A ball nut has to be tied to the carriage it drives along a router's beam. The nut's body is 36 mm in diameter. Its flange is held by four M6 screws on a 47 mm circle, at 45 degrees.

From the screw's axis, the carriage plate's rear face is 35 mm in front and has holes for M6 screws, 46 across the axis and 28 along it. Rail blocks above and below leave 60 mm between them. Behind the axis, the beam's channel is 74 mm high, and its floor is 28 mm away. The carriage runs at 7 m/min, and the motor stalls at 2,540 N. Covered by bellows, greased, 300 a year.

The rail blocks leave 60 mm, so the housing is 58 mm high. Behind the axis it stands 23 mm, 5 short of the channel's floor, and its foot is exactly 35 mm in front.

It is milled from a block of 6061-T6. Milling lets the bore and the foot be cut true to each other, which the nut needs if it is not to bind on the screw. The bore is 36.1 mm, with a lead-in at both ends, and leaves 5 mm of wall at the back.

At stall 2,540 N acts 35 mm above the foot: 89 N m. With 44 mm of length and screws 28 mm apart, the far pair takes about 1.2 kN each, little for M6. Those threads are 11 mm deep and stay clear of the bore. The flange's threads are 15 mm deep.

The model, in FreeCAD:

```python
"""X nut housing, about the middle of its bore. The screw's axis is z, the height lies along x, and the foot faces -y."""

import math
import FreeCAD as App
import Part
from FreeCAD import Vector

width, foot, top, length = 58, 35, 23, 44
nut_d, nut_circle, nut_screw, nut_angle = 36, 47, 6, 45
thread, across, along = 6, 46, 28  # thread, pitch across and along
PITCH = {6: 1}
CORE = {6: 5}
LEAD_IN = 0.5
BACK = Vector(0, 1, 0)
UP = Vector(0, 0, 1)


def grid(across, along):
    return [(u, v) for u in (-across / 2, across / 2) for v in (-along / 2, along / 2)]


def tapped(points, along, thread, depth):
    holes = []
    for p in points:
        hole = Part.makeCylinder(thread / 2, depth, p, along)
        core = Part.makeCylinder(CORE[thread] / 2, 3 * PITCH[thread], p + along * depth, along)
        holes.append(hole.fuse(core))
    return holes


def bore(d, z0, z1):
    """A through bore with a lead-in at both ends."""
    mouth = d + 2 * LEAD_IN
    lower = Part.makeCone(mouth / 2, d / 2, LEAD_IN, Vector(0, 0, z0))
    middle = Part.makeCylinder(d / 2, z1 - z0 - 2 * LEAD_IN, Vector(0, 0, z0 + LEAD_IN))
    upper = Part.makeCone(d / 2, mouth / 2, LEAD_IN, Vector(0, 0, z1 - LEAD_IN))
    return lower.multiFuse([middle, upper])


def nut_screws():
    turn = math.radians(nut_angle)
    return grid(nut_circle * math.cos(turn), nut_circle * math.sin(turn))


def housing_holes():
    return (tapped([Vector(x, y, -length / 2) for x, y in nut_screws()], UP, nut_screw, 15)
            + tapped([Vector(x, -foot, z) for x, z in grid(across, along)], BACK, thread, 2 * thread - 1))


housing = Part.makeBox(width, foot + top, length, Vector(-width / 2, -foot, -length / 2))
housing = housing.cut(bore(nut_d + 0.1, -length / 2, length / 2))
for hole in housing_holes():
    housing = housing.cut(hole)

result = housing.removeSplitter()
Part.show(result)
```
